Two of these side by side make the swinging arm that presses a pallet truck's rollers to the floor; 2,000 are needed a year. Each is fixed on a 36 mm tube, the arm's pivot, and 150 mm from that axis carries a 16 mm journal on which the roller frame rocks. With the pivot as origin and the journal on the x axis, an 8 mm stop pin for that frame sits at x = 127.2, y = -7.4 mm. The journal loads each side with up to 4.8 kN, square to the arm, and turns slowly without grease. Across the fork there are 16 mm, between the roller frame and a pivot boss. When lowered, the pivot is 40 mm above the floor and 44 mm below the fork's top plate.

The arm bends most beside its tube, so the plate tapers from a 23 mm radius round the pivot to 18 mm round the journal. It is laser-cut from S355, 12 mm thick, which leaves 4 mm of the 16 for running gaps.

At 20 mm from the pivot the moment is 4,800 N x 130 mm = 624 N m. The section there is 12 x 44.7 mm, with a modulus of about 4,000 mm3, so it sees some 156 MPa, well under the steel's 355.

The journal runs in a dry, PTFE-lined bush pressed into an 18 mm hole. Over 16 x 12 mm it bears 25 MPa. The tube's hole is 36.3 mm, loose enough to slide on before welding. The stop pin's hole is reamed 0.03 mm under size, so the pin holds by its press fit alone. With a radius of 23 mm the lowered arm clears the floor by 17 mm.

CAD program (build123d, mm):

```python
"""Arm plate."""

from functools import cache
from math import acos, atan2, cos, degrees, hypot, radians, sin
from build123d import *

LENGTH = 1695
DOWEL_FIT = 0.03  # holes for stop pins are reamed so much under size


def polar(r, angle, centre=(0, 0)):
    return centre[0] + r * cos(radians(angle)), centre[1] + r * sin(radians(angle))


def hull(*eyes):
    """The face stretched round eyes (x, y, radius), given counter-clockwise."""
    out = [degrees(atan2(b[1] - a[1], b[0] - a[0]) - acos((a[2] - b[2]) / hypot(b[0] - a[0], b[1] - a[1]))) for a, b in zip(eyes, [*eyes[1:], eyes[0]])]
    edges = []
    for k, (a, b) in enumerate(zip(eyes, [*eyes[1:], eyes[0]])):
        wrap = (out[k] - out[k - 1]) % 360
        edges.append(Edge.make_three_point_arc(*(polar(a[2], out[k] - wrap * f, a) for f in (1, 0.5, 0))))
        edges.append(Edge.make_line(polar(a[2], out[k], a), polar(b[2], out[k], b)))
    return Face(Wire(edges))


def holes(d, places):
    """Holes along z, right through the piece being built."""
    with Locations(*places):
        Hole(d / 2, LENGTH)


def prism(face, start, end, plane=Plane.XY, mode=Mode.ADD):
    """The face, drawn on plane, extruded between two heights above that plane."""
    extrude(plane.offset(start) * face, end - start, dir=plane.z_dir, mode=mode)


LINK = 150
BUSH_16 = 18
ARM_T = 12
ARM_TUBE_D = 36
BOGIE_STOP_D = 8
BOGIE_STOP_R = 24
BOGIE_STOP_ANGLE = 198
BOGIE_STOP = polar(BOGIE_STOP_R, BOGIE_STOP_ANGLE, (LINK, 0))


@cache
def make_arm_plate():
    with BuildPart() as p:
        prism(hull((0, 0, 23), (LINK, 0, 18)), 0, ARM_T)
        holes(ARM_TUBE_D + 0.3, [(0, 0)])
        holes(BUSH_16, [(LINK, 0)])
        holes(BOGIE_STOP_D - DOWEL_FIT, [BOGIE_STOP])
    return p.part


result = make_arm_plate()
```
